The lid of a pool robot needs a finger-operated latch that also shuts by itself when the lid is pushed down. We build 40,000 a year.

Millimetres in the robot's frame, y rearward, z up:
- Lid: a window 76 wide begins at y −102, its front edge being the forward stop. The pocket floor ahead of it is at z 225.
- Hull edge to catch: at y −104, underside z 213.85.
- Tray behind: top face z 234.7, side guides at x ±37.5, ribs overhead at z 238.2.
- Spring: 6 outside, 0.7 wire, on the line x 0, z 238. It pushes forward with 4 to 9 N.
- Folded handle: its underside passes at about z 248 at the sides and 249 in the middle.

Travel is 6 rearward. Lifting the full robot by the lid puts 81 N upward from the lid through the latch into the hull edge. Wet, chlorinated, sunny.

It slides on plastic in water, so it is moulded in acetal, which needs no grease and does not swell. The grade must be a black, UV-stabilised copolymer: plain acetal turns brittle in the sun, and pool chlorine slowly attacks any acetal, copolymer least. Everything is drawn along the travel, so one simple tool forms it.

The body is an upright plate 2.5 mm thick and 75 mm wide. Its hook reaches 4.5 mm under the hull's edge, less than the 6 mm travel, so it clears fully. A sill 7.5 mm long lies on the lid's pocket floor right above the hook. The 81 N therefore passes nearly in line and does not tip the latch out. The 30 mm wide neck between them sees about 15 MPa, mostly bending from the 5.5 mm offset.

Below the hook three ramps push the latch back as the lid closes. Two flat prongs, 37.5 mm long, run between tray and ribs and keep it square. A 4.1 mm peg holds the spring. Thirteen ribs give wet fingers a hold.

The part in FreeCAD (millimetres):

```python
"""Latch. A ribbed bar that the fingers press back. Its sill lies on the lid and its hook under the hull's edge, one over the other, so that a load can't tip it out."""

import math
import FreeCAD as App
import Part
from FreeCAD import Vector

WALL = 3
DRAFT = 1.0
RIB_DRAFT = 0.6
CORE_DRAFT = 0.55  # where a fit allows no more
LEDGE_Z = 217
LEDGE_Y = -104
LID_BED = 0.15
LATCH_Y, LATCH_HALF, LATCH_TRAVEL = -102, 37.5, 6
HOOK_HALF, HOOK_REACH, HOOK_FOOT = 15, 4.5, (-100.4, 202)  # how far it reaches under the hull's edge, and where its ramp begins
POCKET_Z = 225
TRAY_Z = 234.7
PRONG_Y = -62
SPRING_Z = 238
SPRING_D = 6
SPRING_WIRE = 0.7


def tan(angle):
    return math.tan(math.radians(angle))


def across(corners, x0, x1):
    """A side outline (y, z) drawn from x0 to x1."""
    points = [Vector(x0, y, z) for y, z in corners]
    return Part.Face(Part.makePolygon(points + points[:1])).extrude(Vector(x1 - x0, 0, 0))


def along(x0, x1, z0, z1, y0, y1, draft=0.0):
    """A front oblong drawn from y0 to y1, narrowing by its draft."""
    inset = abs(y1 - y0) * tan(draft)
    low, high = (x0, x1, z0, z1), (x0 + inset, x1 - inset, z0 + inset, z1 - inset)
    if y1 < y0:
        low, high = high, low
    return Part.makeWedge(low[0], min(y0, y1), low[2], high[2], high[0],
                          low[1], max(y0, y1), low[3], high[3], high[1])


def rounded_rib(x0, x1, z0, z1, r, y0, y1, draft):
    """A front oblong with corners of radius r, drawn forward from y0 to y1 and narrowing by its draft."""
    inset = (y0 - y1) * tan(draft)
    wide = Part.makeWedge(x0 + inset, y1, z0 + r, z0 + r, x0, x1 - inset, y0, z1 - r, z1 - r, x1)
    tall = Part.makeWedge(x0 + r, y1, z0 + inset, z0, x0 + r, x1 - r, y0, z1 - inset, z1, x1 - r)
    corners = [
        (x0 + r, z0 + r, Vector(-1, 0, 0)),
        (x1 - r, z0 + r, Vector(0, 0, -1)),
        (x1 - r, z1 - r, Vector(1, 0, 0)),
        (x0 + r, z1 - r, Vector(0, 0, 1)),
    ]
    quarters = []
    for x, z, out in corners:
        start, end = Vector(x, y0, z), Vector(x, y1, z)
        profile = Part.makePolygon([start, start + out * r, end + out * (r - inset), end, start])
        quarters.append(Part.Face(profile).revolve(start, Vector(0, -1, 0), 90))
    return wide.multiFuse([tall] + quarters).removeSplitter()


def peg(start, way, length, d, draft):
    """A round boss from start, d across there and narrowing by its draft."""
    return Part.makeCone(d / 2, d / 2 - length * tan(draft), length, start, way)


def pair(shape):
    """A feature of one side, with that of the other."""
    return [shape, shape.mirror(Vector(0, 0, 0), Vector(1, 0, 0))]


back, under, sill, tip = LATCH_Y + 2.5, LEDGE_Z - LID_BED - WALL - 0.2, POCKET_Z + 0.1, LEDGE_Y - HOOK_REACH

# a shelf on three ramps
hook = across([(back, HOOK_FOOT[1]), HOOK_FOOT, (tip, under - 1.3), (tip, under - 0.07), (LATCH_Y, under), (back, under)], -HOOK_HALF - 1, HOOK_HALF + 1)
sides = along(-HOOK_HALF, HOOK_HALF, 190, 220, LATCH_Y + 1.6, tip - 1, RIB_DRAFT)
sides = sides.fuse(along(-HOOK_HALF, HOOK_HALF, 190, 220, LATCH_Y + 1.6, back))
hook = hook.common(sides)
for gap in pair(along(1, HOOK_HALF - 2.2, 190, under - 2.5, LATCH_Y, tip - 1, -DRAFT)):
    hook = hook.cut(gap)
hook = hook.removeSplitter()

# its top closes the way under the folded handle
top = Part.BezierCurve()
top.setPoles([Vector(LATCH_HALF, LATCH_Y, 247.2), Vector(0, LATCH_Y, 249.6), Vector(-LATCH_HALF, LATCH_Y, 247.2)])
bend = math.sqrt(0.5)
right = [
    Vector(HOOK_HALF, LATCH_Y, under),
    Vector(HOOK_HALF, LATCH_Y, sill),
    Vector(LATCH_HALF - 1, LATCH_Y, sill),
    Vector(LATCH_HALF - 1 + bend, LATCH_Y, sill + 1 - bend),
    Vector(LATCH_HALF, LATCH_Y, sill + 1),
    Vector(LATCH_HALF, LATCH_Y, 247.2),
]
left = [Vector(-p.x, p.y, p.z) for p in right]
outline = Part.Wire([
    Part.LineSegment(right[0], right[1]).toShape(),
    Part.LineSegment(right[1], right[2]).toShape(),
    Part.Arc(right[2], right[3], right[4]).toShape(),
    Part.LineSegment(right[4], right[5]).toShape(),
    top.toShape(),
    Part.LineSegment(left[5], left[4]).toShape(),
    Part.Arc(left[4], left[3], left[2]).toShape(),
    Part.LineSegment(left[2], left[1]).toShape(),
    Part.LineSegment(left[1], left[0]).toShape(),
    Part.LineSegment(left[0], right[0]).toShape(),
])
latch = Part.Face(outline).extrude(Vector(0, back - LATCH_Y, 0))

features = [along(-LATCH_HALF + 1, LATCH_HALF - 1, 242.9, 245.4, LATCH_Y, LATCH_Y - 6, DRAFT)]
rib = rounded_rib(-1.3, 1.3, 238, 245, 1, LATCH_Y, LATCH_Y - 7, 2)
features += [rib.translated(Vector(k * 5.7, 0, 0)) for k in range(-6, 7)]
# Sill, hook, guide prongs and the spring's peg
features += [along(-LATCH_HALF + 1, LATCH_HALF - 1, sill, sill + 2.4, LATCH_Y, LATCH_Y - LATCH_TRAVEL - 1.5, RIB_DRAFT), hook]
features += pair(along(22, LATCH_HALF - 0.3, TRAY_Z + 0.1, TRAY_Z + 3.3, back, PRONG_Y, CORE_DRAFT))
features.append(peg(Vector(0, back, SPRING_Z), Vector(0, 1, 0), 7, SPRING_D - 2 * SPRING_WIRE - 0.5, 2))

for feature in features:
    latch = latch.fuse(feature)

result = latch.removeSplitter()
Part.show(result)
```
